- Stops dusty air from slipping past the filters in a vacuum robot's dust box.
- Goes between the front of the filter tray and the box's wall, which are parallel and 1.4 mm apart.
- Both have an air outlet 53 mm wide that reaches 8.3 mm down from the tray's upper edge. The tray's is open at the top; the wall's starts 1.7 mm down, under a bar.
- The lid's own foam closes the top.
- Pressure difference: up to 3,000 Pa.
- The tray is lifted out and put back for cleaning, so the seal must stay on it.
- 100,000 a year.

The gap is small and the pressure low, so soft self-adhesive foam is enough. It is 2 mm thick; in the 1.4 mm gap it is squeezed by 30 %, which takes up small errors of tray and wall without pushing the tray askew.

The lid already seals the top, so the foam is a U rather than a closed ring. Its two legs and the strip below the outlet are 4 mm wide, which makes the whole piece 61 × 12.3 mm. A steel-rule die cuts this flat outline in one stroke. The adhesive side goes on the tray, so the seal comes out with it.

The part in CadQuery (millimetres):

```python
"""Tray seal, lying flat: y = 0 is at the tray's upper edge and +y points down; z = 0 is the adhesive side."""

import cadquery as cq

DUCT_Z = (24, 31)
LID_SEAT_Z = 22.7
OUTLET_Y = (-43, 10)

depth = DUCT_Z[1] - LID_SEAT_Z
x0, x1 = OUTLET_Y

# round the outlet, between tray and wall, so that no air passes the filters by
seal = (
    cq.Workplane("XY")
    .polyline([
        (x0 - 4, 0),
        (x0, 0),
        (x0, depth),
        (x1, depth),
        (x1, 0),
        (x1 + 4, 0),
        (x1 + 4, depth + 4),
        (x0 - 4, depth + 4),
    ])
    .close()
    .extrude(2)
)

result = seal
```
